- The rear shell of a toy robot's left arm. With the front shell it holds a turning hand and turns in the shoulder itself.
- Datum: the elbow. X outward, Y up the forearm, Z forward.
- Front shell: they meet at Z = 0 below Y = -9, rising to Z = 6 at Y = 3 and above. The rim is 34 mm wide at Y = -29. Bosses of 4.4 mm with 1.8 mm pilot holes stand 1 mm past the joint at (0, -12) and (0, -34). Tapping screws 2.3 × 8 with 4.4 mm heads go into them from behind.
- Wrist: face at Y = -48.5. The hand's 16 mm journal has a flange 3.1 mm inside that face, and an O-ring 16 × 2 needs a 1.5 mm gap.
- Shoulder: axis through (-7, 13, 6), toward the torso along (-0.82, 0.57, 0). The torso's wall is 1.6 mm thick with a 16.2 mm hole, and a like ring behind it.
- Friction: up to 0.08 N·m at each joint.
- No side slides. 100,000 a year.

The wrist's axis must lie in the joint between the shells, or they could not close round the hand. The joint steps up by 6 mm to hold the shoulder's axis too. Wrist hole and shoulder journal are thus both halved lengthwise, and the mould needs no slide.

The shell is ABS with 1.6 mm walls. At the wrist, the end wall has a half hole of 16.2 mm and leaves 1.5 mm before the flange for the ring. The wall's inner edge is ramped by 0.7 mm, so the shells wedge the ring flat as they close.

At the shoulder it carries half of a hollow journal, 16 mm across, with a 2 mm flange of 20.6 mm that the torso traps. A 22 mm disc covers the hole from outside.

Two 4.9 mm wells bring the screw heads to 2.6 mm from the joint, so 8 mm screws reach well into the front bosses. Seats of 4.5 mm take the bosses' ends and line up the shells. The elbow's ribs and the round bosses on the forearm are decoration. Solid round bosses would make the wall about 4 mm thick, and a solid raised ring on the cuff would make it nearly 3 mm; beside 1.6 mm walls, both would be likely to show sink marks and would slow the cooling. Both are therefore hollowed from inside, which leaves 1.6 to 1.8 mm, and about 2 mm in the corners. The hollows are open at the joint and narrow away from it, so the core forms them without a slide.

The part in CadQuery (millimetres):

```python
"""Left arm back."""

"""The back shell of an arm that holds the "claw"."""

import math
import cadquery as cq


def tan(degrees):
    return math.tan(math.radians(degrees))


def polar(r, degrees, about=(0, 0)):
    return (about[0] + r * math.cos(math.radians(degrees)), about[1] + r * math.sin(math.radians(degrees)))


def stack(*rows):
    """Level sections: height, from X, to X, top Z, bottom Z, fullness above and below (2 is an ellipse, 4 nearly square)."""
    return tuple((x0, y, x1, y, *rest) for y, x0, x1, *rest in rows)


def centred(*rows):
    """Level sections about X = 0: height, half width, and the rest as for stack."""
    return stack(*((y, -half, half, *rest) for y, half, *rest in rows))


WALL = 1.6
DRAFT, TAPER = 2, 0.8  # degrees on skins, and on bosses and ribs
CLOSE = 0.1  # between a screw boss and its seat
PLAY = 0.2  # between mouldings that move
LEAD = 0.3  # chamfers on pegs, pins and bores
CLEAR_D = 2.5
BOSS_D, WELL_D, SPIGOT = 4.4, 4.9, 1
SEAT = SPIGOT + WALL  # from the parting to a screw's head
FOREARM_ANGLE = 55  # to the shoulder's axis
ARM_ROOT = (-7, 13, 6)  # the shoulder, seen from the elbow
WRIST = -48.5
FLAT = ((0, 0), (1, 0))
ARM_PARTING = ((-9, 0), (3, ARM_ROOT[2]))
UPPER_ARM = ((-11.7, 4.2, -0.3, 20.5, 13.6, -1.8, 2.2, 2.2), (-9.3, 2.2, 2.6, 14.3, 12.4, -3.4, 2.2, 2.2),
             (-7.6, -0.1, 5.4, 6.5, 10.5, -5.2, 2.2, 2.2), (-7.1, -2.7, 7.2, -0.5, 8.8, -6.6, 2.2, 2.2), (-7, -6, 7.5, -6, 8.3, -7, 2.2, 2.2))
ELBOW = centred((-1.2, 8.7, 10.2, -8.4, 2.1, 2.1), (-4, 11.6, 11.7, -11, 2.2, 2.2), (-7, 13.4, 12.7, -12.5, 2.2, 2.2),
                (-12, 14.2, 13.3, -13.3, 2.3, 2.3))
ELBOW_RIB_HALF, ELBOW_RIB_Y, ELBOW_RIB_RISE = 1.4, (-2.1, -7.6), 0.7
FOREARM = centred((-7, 14.3, 13.6, -13.4, 2.3, 2.3), (-11, 15.5, 14.7, -14.5, 2.3, 2.3), (-19, 16.7, 15.8, -15.8, 2.3, 2.3),
                  (-29, 17, 16, -16, 2.3, 2.3), (-36, 16.7, 15.6, -15.6, 2.3, 2.3),
                  (-39.5, 16, 15, -15, 2.3, 2.3), (-41, 14.9, 14, -14, 2.2, 2.2))
CUFF = centred((-37, 14.2, 13.4, -13.4, 2.2, 2.2), (-46.6, 14.4, 13.6, -13.6, 2.2, 2.2), (WRIST, 13.3, 12.6, -12.6, 2.1, 2.1))
CUFF_RING = centred((-42.4, 15.1, 14.1, -14.1, 2.2, 2.2), (-44, 15.8, 14.8, -14.8, 2.2, 2.2), (-46.6, 15.8, 14.8, -14.8, 2.2, 2.2),
                    (-48.2, 14.8, 13.8, -13.8, 2.2, 2.2))
CUFF_HOLLOW = centred((-44, 13.85, 12.85, -12.85, 2.2, 2.2), (-46.6, 13.85, 12.85, -12.85, 2.2, 2.2))  # leaves a wall's thickness of the ring
JOURNAL_D = 16
FLANGE_D = 20.6
FLANGE_T = 2
RING_GAP = 1.5
FLANGE_Z = -WALL - RING_GAP
RAMP, RAMP_L = 0.7, 2  # the shells' edges wedge the ring flat as they close
ARM_DISC_D = 22
ARM_SCREWS = ((0, -12), (0, -34))
ARM_BOSS_Y, ARM_BOSS_D, ARM_BOSS_X = -24, 10.5, 19.2


def level(parting, y):
    """Z of a parting at Y."""
    (y0, z0), (y1, z1) = parting
    return z0 + (z1 - z0) * min(max((y - y0) / (y1 - y0), 0), 1)


def blend(rows):
    """The section at any distance along the rows, on faired curves that never overshoot them, and the whole distance."""
    steps = [max(math.dist(a[:2], b[:2]), math.dist(a[2:4], b[2:4]), abs(a[4] - b[4]), abs(a[5] - b[5])) for a, b in zip(rows, rows[1:])]
    rates = [[(v - u) / h for u, v in zip(a, b)] for a, b, h in zip(rows, rows[1:], steps)]
    slopes = [rates[0], *([2 * p * q / (p + q) if p * q > 0 else 0 for p, q in zip(a, b)] for a, b in zip(rates, rates[1:])), rates[-1]]
    run = [0]
    for step in steps:
        run.append(run[-1] + step)

    def through(s):
        k = min(max(sum(v <= s for v in run) - 1, 0), len(steps) - 1)
        h = steps[k]
        t = min(max((s - run[k]) / h, 0), 1)
        over = s - run[k] - t * h
        return [(1 + 2 * t) * (1 - t) ** 2 * a + t * (1 - t) ** 2 * h * p + t * t * (3 - 2 * t) * b + t * t * (t - 1) * h * q + over * (q if t else p)
                for a, b, p, q in zip(rows[k], rows[k + 1], slopes[k], slopes[k + 1])]

    def row(s):
        reach = max(min(1.6, s / 2, (run[-1] - s) / 2), 0)
        return [sum(v) / 5 for v in zip(*(through(s + k * reach) for k in range(-2, 3)))]
    return row, run[-1]


def hull(rows, grow=0.0, parting=FLAT):
    """A smooth, drafted solid through rows (rim point X, Y, opposite rim point X, Y, top Z, bottom Z, fullness above, below), grown all round by grow.
    It is the half below the parting, running a little past it."""
    row, length = blend(rows)

    def middle(r):
        return cq.Vector((r[0] + r[2]) / 2, (r[1] + r[3]) / 2, 0)

    across = cq.Vector(rows[0][2] - rows[0][0], rows[0][3] - rows[0][1], 0)
    hand = math.copysign(1, across.cross(middle(rows[1]) - middle(rows[0])).z)

    def onward(r):
        return cq.Vector(r[1] - r[3], r[2] - r[0], 0).normalized() * hand

    def point(s, turn):
        r, c, rise = row(s), math.cos(turn), math.sin(turn)
        bottom, n = r[5], r[7]
        full = (abs(c) ** n + abs(rise) ** n) ** (-1 / n)
        a, b = (cq.Vector(x, y, level(parting, y)) for x, y in (r[:2], r[2:4]))
        foot = (a + b) * 0.5 + (a - b) * (0.5 * c * full)
        high = (bottom - foot.z) * rise * full
        lean, t = -tan(DRAFT) * high, min(max(s / length, 0), 1)
        return (foot + cq.Vector(0, 0, high) - (a - b).normalized() * (lean * c * full)
                + onward(r) * (lean / 2 * ((1 - t) ** 4 - t ** 4)))

    def normal(s, turn):
        along = point(s + 0.2, turn) - point(s - 0.2, turn)
        return along.cross(point(s, turn + 0.02) - point(s, turn - 0.02)).normalized() * hand

    count, lines = min(max(round(length / 3.2), 4), 32), []
    for turn in [math.pi * k / 14 for k in range(-1, 16)]:
        ends = []
        for s, out in ((0, -1), (length, 1)):
            corner = normal(s, turn).dot(onward(row(s))) * out
            ends.append(s + out * grow * math.sqrt((1 - corner) / (1 + corner)))
        stations = [ends[0] + (ends[1] - ends[0]) * k / count for k in range(count + 1)]
        line = [point(s, turn) + normal(s, turn) * grow for s in stations]
        for k, r, out in ((0, rows[0], -1), (-1, rows[-1], 1)):
            face = (onward(r) * out - cq.Vector(0, 0, tan(DRAFT) / 2)).normalized()
            centre = middle(r) + cq.Vector(0, 0, level(parting, middle(r).y))
            line[k] = line[k] - face * ((line[k] - centre).dot(face) - grow)
        lines.append(line)
    wires = []
    for ring in zip(*lines):
        arch = cq.Edge.makeSpline(list(ring), parameters=list(range(len(ring))))
        wires.append(cq.Wire.assembleEdges([arch, cq.Edge.makeLine(ring[-1], ring[0])]))
    return cq.Solid.makeLoft(wires)


def beyond(past=0.0):
    """All that lies across the arm's parting from the lower half."""
    (y0, z0), (y1, z1) = ARM_PARTING
    path = [(y, z - past) for y, z in ((-300, z0), (y0, z0), (y1, z1), (300, z1))]
    return cq.Workplane("YZ", origin=(-300, 0, 0)).polyline(path + [(300, 99), (-300, 99)]).close().extrude(600)


def post(at, d, z0, z1, draft=0.0):
    """A round of diameter d at z0 that widens by its draft toward z1."""
    foot, way, high = cq.Vector(at[0], at[1], z0), cq.Vector(0, 0, math.copysign(1, z1 - z0)), abs(z1 - z0)
    if draft:
        return cq.Solid.makeCone(d / 2, d / 2 + high * tan(draft), high, foot, way)
    return cq.Solid.makeCylinder(d / 2, high, foot, way)


def turned(profile, at=cq.Location()):
    """A solid turned about Z, through corners (radius, height)."""
    return cq.Workplane("XZ").polyline(profile).close().revolve(360, (0, 0, 0), (0, 1, 0)).val().moved(at)


def axis_place(origin, way):
    """A place whose Z is a way in the parting, with its X pointing below the parting."""
    return cq.Location(cq.Plane(origin=origin, xDir=(0, 0, -1), normal=(way[0], way[1], 0)))


def well(at, grow=0.0, floor=SEAT, d=WELL_D):
    """The hollow in which a screw's head sinks; shrunk skins wrap it in a wall."""
    return post(at, d - 1.7 * grow, -(floor + grow * floor / WALL), -40, TAPER)


def well_holes(at, play=CLOSE):
    """The shank's hole in a well's floor, and the seat for the other half's boss; seats that lie far apart need more play."""
    return [post(at, CLEAR_D, 1, -4), post(at, BOSS_D + play, -SPIGOT, 1, TAPER)]


def ring_ramps(at):
    """Lead-ins on the inner face of a journal's wall: round the notch, and along the parting."""
    r, inner, half = (JOURNAL_D + PLAY) / 2, -WALL - 0.3, FLANGE_D / 2 + 0.3
    ramp = ((0, RAMP - WALL), (-RAMP_L, -WALL), (-RAMP_L - 0.3, inner), (RAMP_L + 0.3, inner), (RAMP_L, -WALL))
    return [turned(((0, inner), (r + RAMP + 0.3, inner), (r - 0.05, RAMP - WALL + 0.05), (0, RAMP - WALL + 0.05)), at),
            cq.Workplane("XZ").polyline(ramp).close().extrude(half, both=True).val().moved(at)]


ROOT = axis_place(ARM_ROOT, polar(1, FOREARM_ANGLE - 90))
HAND = axis_place((0, WRIST, 0), (0, -1))
BOSSES = [axis_place((0, ARM_BOSS_Y, 0), (s, 0)) for s in (1, -1)]


def journal(outer):
    """Profile of a hollow journal with its flange, joined to what lies outside the wall."""
    r, f, bore = JOURNAL_D / 2, FLANGE_D / 2, JOURNAL_D / 2 - WALL
    foot = FLANGE_Z - FLANGE_T
    return ((bore, foot - 0.1), (f - LEAD, foot), (f, foot + LEAD), (f, FLANGE_Z - 0.05), (r, FLANGE_Z + 0.05), (r, 0.05), *outer)


def arm_form(grow=0.0):
    form = (
        cq.Workplane(obj=hull(FOREARM, grow, ARM_PARTING))
        .union(hull(UPPER_ARM, grow, ARM_PARTING))
        .union(hull(ELBOW, grow, ARM_PARTING))
        .union(hull(CUFF, grow))
    )
    for at in ARM_SCREWS:
        form = form.cut(well(at, grow))
    return form


def wrist_hole():
    return post((0, 0), JOURNAL_D + PLAY, -3, 1).moved(HAND)


def boss_dishes():
    """The hollows in the round bosses on both sides of a forearm."""
    r, floor = ARM_BOSS_D / 2 - 1.6, ARM_BOSS_X - 0.7
    return [turned(((0, floor - 0.1), (0.6, floor - 0.1), (r, floor), (r, ARM_BOSS_X + 1.5), (0, ARM_BOSS_X + 1.5)), at) for at in BOSSES]


def boss_hollows():
    """The room behind the dishes, which the core forms; it is deepest at the parting, for draft, and flat there, so that no cone's tip lies in it."""
    r, floor = ARM_BOSS_D / 2 - WALL, ARM_BOSS_X - 0.8 - WALL
    return [turned(((0, 13), (r, 13), (r, floor - 0.1), (0.6, floor), (0, floor)), at) for at in BOSSES]


disc = ARM_DISC_D / 2
skin = arm_form().union(
    turned(journal(((disc, 0.2), (disc - 0.1, 1.3), (disc - 2, 2), (0, 2.6), (0, 0.7), (JOURNAL_D / 2 - WALL - 0.1, 0.5))), ROOT)
)

r = ARM_BOSS_D / 2
boss_section = (
    cq.Sketch()
    .polygon([(0, 15), (r + 0.2, 15), (r, ARM_BOSS_X - 0.15), (0, ARM_BOSS_X + 0.1), (0, 15)])
    .vertices(cq.selectors.NearestToPointSelector((r, ARM_BOSS_X - 0.15, 0)))
    .fillet(0.7)
)
round_boss = cq.Workplane("XZ").placeSketch(boss_section).revolve(360, (0, 0, 0), (0, 1, 0)).val()
for at in BOSSES:
    skin = skin.union(round_boss.moved(at))
for dish in boss_dishes():
    skin = skin.cut(dish)

# a rib on each side
top, foot = ELBOW_RIB_Y
narrow = 20 * tan(1)
rib = (
    cq.Workplane("YZ")
    .polyline([(top, 4), (foot, 4), (foot + narrow, -16), (top - narrow, -16)])
    .close()
    .extrude(20, both=True)
)
proud = cq.Workplane(obj=hull(ELBOW, ELBOW_RIB_RISE, ARM_PARTING))
skin = skin.union(proud.intersect(beyond(ELBOW_RIB_HALF)).intersect(rib))
skin = skin.union(hull(CUFF_RING))

# the skin less its room and all across the parting
half = skin.cut(arm_form(-WALL).union(beyond()))
for hollow in [*boss_hollows(), hull(CUFF_HOLLOW)]:  # against sink marks
    half = half.cut(hollow)
holes = [hole for at in ARM_SCREWS for hole in well_holes(at)]
for tool in [wrist_hole(), *holes, *ring_ramps(HAND)]:
    half = half.cut(tool)

result = half
```
